The suction mouth under the robot is yours. It links the room's floor to the dust bin. Take the room's floor as z = 0. The robot's ABS floor pan lies from z = 5.0 to 6.6 mm and has a round-ended slot of 50.35 x 10.35 mm. The bin's underside is at z = 7.8 mm, with a round-ended inlet of 47.7 x 7.7 mm on the same centre. The fan moves about 0.8 litre of air a second, and the air should be fast enough to lift dust and hair. Crumbs arrive from the front as the robot drives and should not escape behind. Steps of 0.5 mm between boards must pass underneath. It goes in from above, before the bin, and is never removed. We build 200,000 a year.

Air speed decides the bore. At 47.8 x 7.8 mm with round ends it has about 360 mm², so 0.8 litre a second runs at 2.2 m/s, and it meets the bin's inlet with almost no step.

The mouth is cut at a slant. The front lip stands 2.6 mm above the floor to let crumbs under. The rear lip comes down to 0.9 mm to hold them beneath the mouth, which still leaves 0.4 mm over a 0.5 mm step.

A flange 1.2 mm thick rests on the floor pan and overlaps the slot by 1.1 mm all round. It fills the gap up to the bin, takes the glue and stops the nozzle from dropping through. The body below is 50.2 x 10.2 mm, with walls of 1.2 mm. Moulded in ABS, it bonds well to an ABS pan, and with outside and bore both tapering downward it needs no slides.

The model, in FreeCAD:

```python
"""Nozzle."""

import math

import FreeCAD as App
import Part
from FreeCAD import Vector

WALL = 1.6
DRAFT = 1.0
BIN_WALL = 1.4
BIN_FLOOR_Z = 9.2
SLOT = (50.2, 10.2)
BASE_Z = 5.0
FLOOR_Z = BASE_Z + WALL
NOZZLE_Z = (2.6, 0.9)  # the front lip lets crumbs in; the rear one keeps them under the mouth


def oblong(length, width, z):
    r = width / 2
    c = (length - width) / 2
    a, b = Vector(-c, -r, z), Vector(c, -r, z)
    d, e = Vector(c, r, z), Vector(-c, r, z)
    return Part.Wire([
        Part.LineSegment(a, b).toShape(),
        Part.Arc(b, Vector(c + r, 0, z), d).toShape(),
        Part.LineSegment(d, e).toShape(),
        Part.Arc(e, Vector(-c - r, 0, z), a).toShape(),
    ])


def prism(length, width, z0, z1, draft=DRAFT):
    """The oblong drawn from z0 to z1, narrowing toward z1 by the draft."""
    inset = 2 * abs(z1 - z0) * math.tan(math.radians(draft))
    return Part.makeLoft([oblong(length, width, z0), oblong(length - inset, width - inset, z1)], True, True)


def under_mouth():
    """What lies under the nozzle's slanted mouth."""
    half, (front, rear) = SLOT[1] / 2, NOZZLE_Z
    x = -SLOT[0]
    profile = Part.makePolygon([
        Vector(x, -half, 0),
        Vector(x, half, 0),
        Vector(x, half, rear),
        Vector(x, -half, front),
        Vector(x, -half, 0),
    ])
    return Part.Face(profile).extrude(Vector(2 * SLOT[0], 0, 0))


flange = Part.Face(oblong(SLOT[0] + 2.4, SLOT[1] + 2.4, FLOOR_Z))
p = flange.extrude(Vector(0, 0, BIN_FLOOR_Z - BIN_WALL - FLOOR_Z))
p = p.fuse(prism(*SLOT, FLOOR_Z, NOZZLE_Z[1])).removeSplitter()
p = p.cut(prism(SLOT[0] - 2.4, SLOT[1] - 2.4, BIN_FLOOR_Z - BIN_WALL, NOZZLE_Z[1]))
p = p.cut(under_mouth())

result = p.removeSplitter()
Part.show(result)
```
